In a tablet press's powder feeder, one plate separates the paddles below from the gears above; 60 a year. Origin: turret axis, x through the feeder's middle, z = 0 on the plate's underside. Module 2 gears, 9.6 mm wide, run under a cover at z = 15: two of 24 teeth at (290.6, ±61.2), one of 80 at (374.7, 0) and one of 50 at (419.1, -122.2). Their shafts need seats for bushes 5 mm long, 20 mm outside for the small gears and 24 mm for the 50-tooth one; the 80-tooth gear turns on a 12 mm pin. Powder falls round the 50-tooth gear's shaft onto a 160 mm paddle below. A 120 mm paddle turns under each 24-tooth gear, and the plate covers all three. Raised punches sweep inside radius 263, down to z = 8. M8 clamp screws pass at (459.5, -233), (536.7, -111.9) and (429.8, 88.2), M6 screws at (367.6, -211.4) and (363, 93). Tooth forces reach 0.8 kN. The plate is washed often.

Gear centres decide how this plate is made: all bush and pin seats are bored in one set-up, in a plate milled from 304 and polished for washing.

Its 15 mm divide into a 5 mm floor, which is the length of the bushes, and a gear room 10 mm deep. That leaves 0.2 mm on each side of the gears. The pockets are 54, 166 and 106 mm across, 1 mm clear of the tooth tips all round.

Inside radius 266 the plate is only 4 mm thick, so the raised punches pass over it.

Powder needs a way through that misses the gears. A half-ring slot, 24 mm wide at 69 mm radius, curves round the 50-tooth gear on the side away from its mate. A 4 mm wall keeps it apart from the gear's pocket.

The part in CadQuery (millimetres):

```python
"""Front gear plate. Its underside is at z = 20 here, so all heights are 20 more than in the brief."""

import math
import cadquery as cq


def sin(angle):
    return math.sin(math.radians(angle))


def cos(angle):
    return math.cos(math.radians(angle))


def polar(radius, angle, about=(0, 0)):
    return about[0] + radius * cos(angle), about[1] + radius * sin(angle)


CLEAR = {3: 3.4, 4: 4.5, 5: 5.5, 6: 6.6, 8: 9, 10: 11, 12: 13.5, 16: 17.5, 20: 22}  # ISO 273
PITCH_R = 250
TABLET_D = 25
SOLE_ARC = (-14, 14)
SOLE_WIDTHS = (TABLET_D + 3, 38, 42)
HOUSING_H, GEAR_FLOOR_Z, GEAR_TOP_Z = 20, 25, 35  # top of housing, floor of gear room, top of gear plate
FEEDER_MODULE, PINION_TEETH, IDLER_TEETH, STIRRER_TEETH = 2, 24, 80, 50
FILL_WHEELS = [polar(297, -11.9), polar(297, 11.9)]
FILL_PADDLE_R = 60
IDLER_AT = (FILL_WHEELS[1][0] + math.sqrt((FEEDER_MODULE * (PINION_TEETH + IDLER_TEETH) / 2) ** 2 - FILL_WHEELS[1][1] ** 2), 0)
BARREL_BEARING = -70
BARREL_AT = polar(FEEDER_MODULE * (STIRRER_TEETH + IDLER_TEETH) / 2, BARREL_BEARING, IDLER_AT)
FEEDER_LUGS = [polar(118, -70, BARREL_AT), polar(118, 5, BARREL_AT), polar(104, 58, IDLER_AT)]
FEEDER_SCREWS = [polar(103, 240, BARREL_AT), (363, 93)]


def level(z):
    return cq.Workplane("XY", origin=(0, 0, z))


def ream(diameter, points, z, depth, lead_in=1):
    """Cutters for a reamed or bored fit with its lead-in, down from z."""
    r = diameter / 2
    cutter = (
        cq.Workplane("XZ")
        .polyline([(0, z), (r + lead_in, z), (r, z - lead_in), (r, z - depth), (0, z - depth)])
        .close()
        .revolve(360, (0, 0), (0, 1))
    )
    return [cutter.translate((x, y, 0)) for x, y in points]


def curved_slot(radius, arc, width, z=0, about=(0, 0)):
    start, end = arc
    middle = (start + end) / 2
    inner, outer = radius - width / 2, radius + width / 2
    return (
        level(z)
        .moveTo(*polar(outer, start, about))
        .threePointArc(polar(outer, middle, about), polar(outer, end, about))
        .threePointArc(polar(width / 2, end + 90, polar(radius, end, about)), polar(inner, end, about))
        .threePointArc(polar(inner, middle, about), polar(inner, start, about))
        .threePointArc(polar(width / 2, start - 90, polar(radius, start, about)), polar(outer, start, about))
        .close()
    )


def hull(circles, z):
    """The tangent outline round (centre, radius) circles, listed anticlockwise."""
    pairs = list(zip(circles, [*circles[1:], circles[0]]))
    normals = [math.degrees(math.atan2(b[1] - a[1], b[0] - a[0]) - math.acos((ra - rb) / math.dist(a, b))) for (a, ra), (b, rb) in pairs]
    sketch = level(z)
    for k, (a, ra) in enumerate(circles):
        wrap = (normals[k] - normals[k - 1]) % 360
        start, middle, end = [polar(ra, normals[k] - wrap * part, a) for part in (1, 0.5, 0)]
        sketch = sketch.lineTo(*start) if k else sketch.moveTo(*start)
        sketch = sketch.threePointArc(middle, end)
    return sketch.close()


def crossing(a, ra, b, rb, side):
    """Where two circles cross, anticlockwise (1) or clockwise (-1) of the way from a to b."""
    d = math.dist(a, b)
    bearing = math.atan2(b[1] - a[1], b[0] - a[0])
    swing = math.acos((ra**2 + d**2 - rb**2) / (2 * ra * d))
    return polar(ra, math.degrees(bearing + side * swing), a)


PUNCH_WAY_R, PUNCH_WAY_Z = PITCH_R + 16, HOUSING_H + 4  # the raised upper punches pass inside and above this
IDLER_PIN_D = 12
FEEDER_BUSHES = {"Pinion": (16, 20, 5), "Shaft": (20, 24, 5)}  # bore, seat, length
INLET_R = 69
WHEEL_R, BARREL_R, IDLER_R, LUG_R = FILL_PADDLE_R + 9, 112, 92, 22
SOLE_R = SOLE_WIDTHS[1] / 2 + 6
SOLE_ENDS = [polar(PITCH_R, angle) for angle in SOLE_ARC]


def feeder_body(z, height):
    body = (
        hull([(FILL_WHEELS[0], WHEEL_R), (BARREL_AT, BARREL_R), (IDLER_AT, IDLER_R), (FILL_WHEELS[1], WHEEL_R)], z)
        .extrude(height)
        .union(hull([(point, SOLE_R) for point in SOLE_ENDS], z).extrude(height))
        .union(level(z).pushPoints(FEEDER_LUGS).circle(LUG_R).extrude(height))
    )

    # inner corners beside the sole and the lugs
    corners = [
        crossing(FILL_WHEELS[0], WHEEL_R, SOLE_ENDS[0], SOLE_R, 1),
        crossing(FILL_WHEELS[1], WHEEL_R, SOLE_ENDS[1], SOLE_R, -1),
    ]
    for lug, centre, radius in zip(FEEDER_LUGS, (BARREL_AT, BARREL_AT, IDLER_AT), (BARREL_R, BARREL_R, IDLER_R)):
        corners += [crossing(centre, radius, lug, LUG_R, side) for side in (-1, 1)]
    uprights = body.edges("|Z")
    edges = [uprights.edges(cq.selectors.NearestToPointSelector((x, y, z + height / 2))).val() for x, y in corners]
    return body.newObject(edges).fillet(8)


def inlet_port(z):
    return curved_slot(INLET_R, (BARREL_BEARING - 90, BARREL_BEARING + 90), 24, z, BARREL_AT)


plate = feeder_body(HOUSING_H, GEAR_TOP_Z - HOUSING_H)
plate = plate.cut(level(PUNCH_WAY_Z).circle(PUNCH_WAY_R).extrude(20))
for teeth, places in ((PINION_TEETH, FILL_WHEELS), (IDLER_TEETH, [IDLER_AT]), (STIRRER_TEETH, [BARREL_AT])):
    plate = plate.cut(level(GEAR_FLOOR_Z).pushPoints(places).circle(FEEDER_MODULE * (teeth + 3) / 2).extrude(20))
for diameter, places in ((FEEDER_BUSHES["Pinion"][1], FILL_WHEELS), (FEEDER_BUSHES["Shaft"][1], [BARREL_AT]), (IDLER_PIN_D, [IDLER_AT])):
    for cutter in ream(diameter, places, GEAR_FLOOR_Z, GEAR_FLOOR_Z - HOUSING_H, lead_in=0.4):
        plate = plate.cut(cutter)
plate = plate.cut(inlet_port(HOUSING_H).extrude(20))
plate = plate.cut(level(GEAR_TOP_Z).pushPoints(FEEDER_LUGS).circle(CLEAR[8] / 2).extrude(-20))
plate = plate.cut(level(GEAR_TOP_Z).pushPoints(FEEDER_SCREWS).circle(CLEAR[6] / 2).extrude(-20))

result = plate
```
